- A robot's wheel hub runs on its own bearings, and a planetary reducer sits inside it. This part carries the torque from one to the other.
- Datum: the wheel's axis, on the outer face of the hub.
- Hub: aluminium, 126 mm diameter with a 100 mm bore, six M5 threads on a 112 mm circle. Six M3 screws of the wheel cap pass on a 114 mm circle, midway between them.
- Reducer output: 48 mm flange, six M5 threads on a 36 mm circle in line with the M3 screws, and a 20 mm spigot.
- The two faces can differ in level by 0.5 mm. That must not load the bearings heavily.
- Torque: 26 N m rated, 50 N m peak, both ways.
- 1,600 a year.

The part has to be stiff in twist and soft along the axis, so I make it a thin flat plate: 0.8 mm stainless spring steel, laser-cut from hard strip. Bending stiffness goes with the cube of thickness. A 3 mm plate would press on the bearings about 50 times as hard for the same 0.5 mm.

Six 22 mm windows on a 76 mm circle leave six spokes, 16 mm wide at the narrowest. The windows stand in line with the reducer's screws and the hub's screws lie between them, so the path from one to the other is long enough to flex. Their narrowest section lies 32.9 mm from the axis, so at 50 N m the spokes carry 1,519 N in shear over 6 × 16 × 0.8 mm, or 20 MPa. Each reducer screw passes 463 N, which is 116 MPa on the edge of its hole. Soft strip would bear that, but not the flexing: taken as a plain strip held at both ends, the 26 mm between the reducer's flange and the hub's bore sees roughly 3 × 193,000 × 0.8 × 0.5 / 26² = 340 MPa at 0.5 mm, and soft 301 yields from about 205 MPa. That is the reason for hard strip.

A 20.5 mm hole clears the spigot.

The part in OpenSCAD (millimetres):

```openscad
// Drive disc. A flex plate: it carries the torque, and its spokes take up what the hub's face and the reducer's flange differ in level.

$fn = 192;

HUB_D = 126;
CAP_PCD = 114;
DISC_T = 0.8;
DISC_PCD = 112;
DISC_PILOT = 20;
OUTPUT_PCD = 36;
CLEAR_3 = 3.4;
CLEAR_5 = 5.5;

module ring_of(pcd, count, start = 0) {
    for (k = [0 : count - 1])
        rotate(start + 360 * k / count)
            translate([pcd / 2, 0])
                children();
}

linear_extrude(height = DISC_T)
    difference() {
        circle(d = HUB_D);
        circle(r = DISC_PILOT / 2 + 0.25);
        ring_of(DISC_PCD, 6, 30) circle(d = CLEAR_5);
        ring_of(OUTPUT_PCD, 6) circle(d = CLEAR_5);
        ring_of(CAP_PCD, 6) circle(d = CLEAR_3);
        ring_of(76, 6) circle(d = 22);
    }
```
